- Core of a drive wheel on an indoor mobile robot. 1,200 a year.
- Datum: the wheel's middle plane and axis; outward is away from the robot.
- Tread: rubber, 125 mm outside and 32 mm wide, cured onto a 92 mm cylinder.
- Hub: a flange 50 mm in diameter, its face 7.5 mm outward of the middle plane. A spigot of 24.96 mm stands 7 mm out from that face. Six M5 threads lie on a 38 mm circle.
- A steel clamping ring, 54 mm in diameter and 3 mm thick, goes on the spigot last, under the screw heads.
- A fixed bearing housing, 76 mm in diameter, reaches into the wheel from inboard, to 0.5 mm short of the middle plane. Four screw heads on its face, on a 62 mm circle, stand 5 mm further out.
- Load: 380 N on the wheel and a peak torque of 25 Nm.
- Fitters change the wheel with a hex key.

The bearing housing sets the shape. The rim is a 5 mm ring bored to 82 mm, which clears the 76 mm housing by 3 mm all round, with a single web placed outward of it.

The web starts at the hub's face, 7.5 mm out, and is 4 mm thick. Together with the 3 mm clamping ring it fills the 7 mm spigot. At the flange's edge 25 Nm shears the web with only 25,000 / (2π × 25² × 4) = 1.6 MPa.

A 25 mm bore centres the rim on the spigot, so the six 5.5 mm screw holes can have play. A 0.5 mm chamfer on the hub side helps it on.

I turn it from 6061 bar. Every surface but the screw holes is round, and a casting would still need turning at the bore and the tread's seat. Black anodising protects it.

CAD program (build123d, mm):

```python
"""Wheel rim."""

from build123d import *

CLEAR = {3: 3.4, 4: 4.5, 5: 5.5, 6: 6.6, 8: 9, 10: 11}  # ISO 273 clearance holes
WHEEL_W = 32
TRACK = 445
ARM_X = 187
ARM_T = 10
HUB_FACE = 48
HUB_PILOT = 25
WHEEL_PCD = 38
WHEEL_SCREWS = 6
RIM_D = 92
RIM_BORE = 82
RIM_WEB = 4
GEAR_X = ARM_X - ARM_T / 2
WHEEL_MID = TRACK / 2 - GEAR_X
RIM_WEB_Z = HUB_FACE - WHEEL_MID


def half_section(*points):
    """The section of a round piece, from (diameter, z) points."""
    with BuildSketch(Plane.XZ) as section:
        with BuildLine():
            Polyline(*[(d / 2, z) for d, z in points], close=True)
        make_face()
    return section.sketch


half, outer = WHEEL_W / 2, RIM_WEB_Z + RIM_WEB
with BuildPart() as rim:
    revolve(half_section((RIM_D, -half), (RIM_D, half), (RIM_BORE, half), (RIM_BORE, outer), (HUB_PILOT, outer), (HUB_PILOT, RIM_WEB_Z + 0.5),
                         (HUB_PILOT + 1, RIM_WEB_Z), (RIM_BORE, RIM_WEB_Z), (RIM_BORE, -half)), Axis.Z)
    with PolarLocations(WHEEL_PCD / 2, WHEEL_SCREWS):
        Hole(CLEAR[5] / 2)

result = rim.part
```
